- Job: the runner on one side of a small quadcopter's landing gear. It ties two legs together and spreads the load on grass.
- Datum: rear face of the rear sleeve, measured forward.
- Sleeves: from 0 to 18 mm and from 65 to 83 mm, in line, axis 3 mm above the floor. Their bores narrow from 3.36 mm in front to 3.06 mm behind. The runner goes in from the front, tail first, and is glued.
- The nose must ride over a 5 mm lip.
- Load: a 100 mm drop brings 90 N on one side, spread along the runner on grass.
- 6,000 a year; light, and cheap enough to throw away.

A straight tail has to slide through two sleeves, and only the nose may turn up. That is one bend in a thin tube: aluminium 5052-H32, 3 mm across with a 0.5 mm wall, an alloy that bends without cracking.

The straight part is 88 mm long. It leaves 4.5 mm behind the rear sleeve and 0.5 mm before the bend in front. The bend has a 9 mm radius on the centreline, three times the diameter, and turns the last 14 mm up by 25°. The tip's axis rises 6.8 mm, which takes it over a 5 mm lip.

Spread over 88 mm, 90 N is 1.02 N/mm. Across the 47 mm between the sleeves that bends the tube with 1.02 × 47² / 8 = 282 N·mm, or 133 MPa over 2.1 mm³. The alloy yields near 195 MPa. A stone in mid-span can still bend it.

The model, in OpenSCAD:

```openscad
// Skid. From its tail along -y; the nose turns up.

$fn = 96;

skid_d = 3;
skid_wall = 0.5;
skid_run = 88;
skid_rise = 25;
skid_bend = 9;
skid_tip = 14;

bend_steps = 12;

// A point of the bend, as [y, z, slope]
function bend(a) = [-skid_run - skid_bend * sin(a), skid_bend * (1 - cos(a)), a];

// A circle of radius r, square to the path at p
function ring(r, p) = [
    for (j = [0 : $fn - 1])
        let (t = 360 * j / $fn)
        [r * cos(t), p[0] + r * sin(t) * sin(p[2]), p[1] + r * sin(t) * cos(p[2])]
];

module tube(path, r, wall) {
    n = len(path);
    // Out along the outer skin, back along the bore
    rings = concat(
        [for (i = [0 : n - 1]) ring(r, path[i])],
        [for (i = [n - 1 : -1 : 0]) ring(r - wall, path[i])]
    );
    polyhedron(
        points = [for (c = rings) for (p = c) p],
        faces = [
            for (i = [0 : 2 * n - 1])
                for (j = [0 : $fn - 1])
                    let (a = i * $fn, b = (i + 1) % (2 * n) * $fn, k = (j + 1) % $fn)
                    [a + j, b + j, b + k, a + k]
        ],
        convexity = 6
    );
}

bend_end = bend(skid_rise);

tube(
    concat(
        [[0, 0, 0]],
        [for (i = [0 : bend_steps]) bend(skid_rise * i / bend_steps)],
        [[
            bend_end[0] - skid_tip * cos(skid_rise),
            bend_end[1] + skid_tip * sin(skid_rise),
            skid_rise
        ]]
    ),
    skid_d / 2,
    skid_wall
);
```
